- Function: closes the top of a vacuum valve body round a bellows that hangs from it. Vacuum is below and outside the bellows, room air inside.
- Datum: the body flange's top face, z = 0, up positive.
- Body flange: 100 mm across, bore 72. A 73 x 2.65 mm O-ring lies in a step 79 mm across and 2 deep, to be squeezed until metal meets metal.
- Bellows: 62 mm outside, 40 inside, 0.2 mm sheet. Its end lies at z = −6.5 and is welded leak-tight along the outer edge.
- Cover above: seats at z = 5, with a 37.92 mm spigot reaching 2 mm lower.
- A guide cup, 37.7 mm outside, passes down through the middle.
- Six M5 screws pass through on an 87 mm circle, from −30° to 210° in steps of 48°.
- 150 °C bake of the body's lower half; 2,000 a year.

This plate has to seal at its rim and take a weld to very thin sheet near its middle. I turn it from a 304 slug and then drill it.

The rim is 5 mm thick and flat underneath, so it squeezes the O-ring to 2 mm: 0.65/2.65 = 24.5%. A 71.8 mm spigot, 3.5 mm long, centres it in the 72 mm bore, and a 1.5 mm ramp leads it in. Its full width ends 2 mm down, level with the bore's mouth at the foot of the O-ring's step, so it centres on that edge alone, with 0.1 mm of play a side. That will do, as the screws have 0.25 mm a side in their holes.

Thick metal would draw the heat away from a weld to 0.2 mm sheet. The bellows therefore joins a lip only 0.6 mm thick, standing 2 mm proud of a 58 mm neck. A hub of 39.9 mm, 1 mm high, centres the bellows on the lip.

The 38 mm bore locates the cover's spigot and passes the guide cup. The six screw holes are 5.5 mm. All threads and screws stay outside the O-ring, away from the vacuum.

The model, in FreeCAD:

```python
"""Bellows plate."""

import math

import FreeCAD as App
import Part
from FreeCAD import Vector

EDGE = 0.3  # usual edge break
LEAD_IN, LEAD_RISE = 1.5, 0.5  # ramp that a seal passes: length, rise
WALL = 2
SHELL_D = 76
SHELL_ID = SHELL_D - 2 * WALL
RIM_D = 100
PLATE_T = 5
SEAM = 0.5
SPIGOT_D = SHELL_ID - 0.2
BOLT_CIRCLE, BOLTS, BOLT_START, BOLT_ARC = 87, 6, -30, 240  # none under the solenoid valve above the cover (-90 degrees) or in the cover's air vent (90)
SCREW_CLEAR = 5.5
PLATE_BORE = 38
BELLOWS_D, BELLOWS_ID = 62, 40  # the air in it balances most of the air load on the valve's disc
LIP_T, LIP_NECK_D, LIP_NECK = 0.6, 58, 2.4  # weld lip for the bellows
HUB_D, HUB_H = BELLOWS_ID - 0.1, 1  # centres the bellows on the lip
PLATE_SPIGOT = 3.5
PLATE_LIP = PLATE_SPIGOT + LIP_NECK + LIP_T


def bolt_circle():
    step = BOLT_ARC / (BOLTS - 1)
    angles = [math.radians(BOLT_START + i * step) for i in range(BOLTS)]
    return [Vector(math.cos(a), math.sin(a), 0) * (BOLT_CIRCLE / 2) for a in angles]


# Half section: radius, z
section = [
    (PLATE_BORE / 2, -PLATE_LIP - HUB_H),
    (HUB_D / 2, -PLATE_LIP - HUB_H),
    (HUB_D / 2, -PLATE_LIP),
    (BELLOWS_D / 2, -PLATE_LIP),
    (BELLOWS_D / 2, LIP_T - PLATE_LIP),
    (LIP_NECK_D / 2, LIP_T - PLATE_LIP),
    (LIP_NECK_D / 2, -PLATE_SPIGOT),
    (SPIGOT_D / 2 - LEAD_RISE, -PLATE_SPIGOT),
    (SPIGOT_D / 2, LEAD_IN - PLATE_SPIGOT),
    (SPIGOT_D / 2, 0),
    (RIM_D / 2 - EDGE, 0),
    (RIM_D / 2, EDGE),
    (RIM_D / 2, PLATE_T - SEAM),
    (RIM_D / 2 - SEAM, PLATE_T),
    (PLATE_BORE / 2 + SEAM, PLATE_T),
    (PLATE_BORE / 2, PLATE_T - SEAM),
]
outline = Part.makePolygon([Vector(r, 0, z) for r, z in section + section[:1]])
plate = Part.Face(outline).revolve(Vector(0, 0, 0), Vector(0, 0, 1), 360)

holes = [Part.makeCylinder(SCREW_CLEAR / 2, PLATE_T + 2, p - Vector(0, 0, 1)) for p in bolt_circle()]
plate = plate.cut(Part.makeCompound(holes))

result = plate
Part.show(result)
```
